Live heat sinks stand close under the earthed steel cover of a mains supply; insulate the cover above them. Datum: x back from the front panel, y from the right side, z from the underside.

The sinks occupy x 41 to 120, y 30 to 47, with tops at z 37.1 and 340 V on them. Other live parts stand on a board that reaches from y 4.5 to 81. The cover's underside is z 39, or 38.7 where panels are pressed in. Tabs of the tray touch it up to y 10. Two earthing springs, at x 35, y 53.3 and 71.3, have moving ends under it, within 6 mm of x 35. At y 72 a key on the bay enters the cover from the rear, in a notch that ends at x 175.4. The safety standard asks for at least 0.4 mm of solid insulation, flame-retardant. Each unit takes one: 60,000 a year.

Only 1.6 mm of air lies between the sinks and the pressed-in panels, too little for mains. A 0.4 mm film of polycarbonate V0, self-adhesive and die-cut, fills the need and still leaves 1.2 mm to the sinks.

I cover more than the sinks, since the other live parts are tall too. The film runs from y 11, clear of the tray's tabs, to y 82, past the board's edge. In length it goes from x 35, 6 mm ahead of the first sink, to 172.4, which is 3 mm short of the key's notch.

The earthing springs slide when they are pressed, so adhesive film must stay off them. The front corner is therefore cut away back to x 42 from y 48.3 on. That edge passes just beside the sinks, which end at y 47.

The model, in CadQuery:

```python
"""Top liner. x and y are the brief's; z = 0 is the film's lower face, which lies 38.3 above the unit's underside."""

import cadquery as cq

WIDTH = 86.3
TAB_REACH = 10
KEY_X = 177.4
KEY_W = 4
FINGER_X, FINGER_Y = 35, [53.3, 71.3]
BRIDGE, SLOT_L, SLOT_W = 8.6, 1.7, 5
BOARD_Y = (4.5, 81)
LINER_T = 0.4
TOP_LINER_X = (35, KEY_X - KEY_W / 2 - 3)  # it starts ahead of the live sinks and ends short of the bay's key

# room for the fingers' hooks
hook_room = (
    cq.Workplane("XY", origin=(FINGER_X, FINGER_Y[0] - SLOT_W, 0))
    .box(BRIDGE + 2 * SLOT_L + 2, WIDTH, LINER_T, centered=(True, False, False))
    .edges("|Z")
    .fillet(1)
)

liner = (
    cq.Workplane("XY", origin=(TOP_LINER_X[0], TAB_REACH + 1, 0))
    .box(TOP_LINER_X[1] - TOP_LINER_X[0], BOARD_Y[1] - TAB_REACH, LINER_T, centered=False)
    .edges("|Z")
    .fillet(1)
    .cut(hook_room)
)

result = liner
```
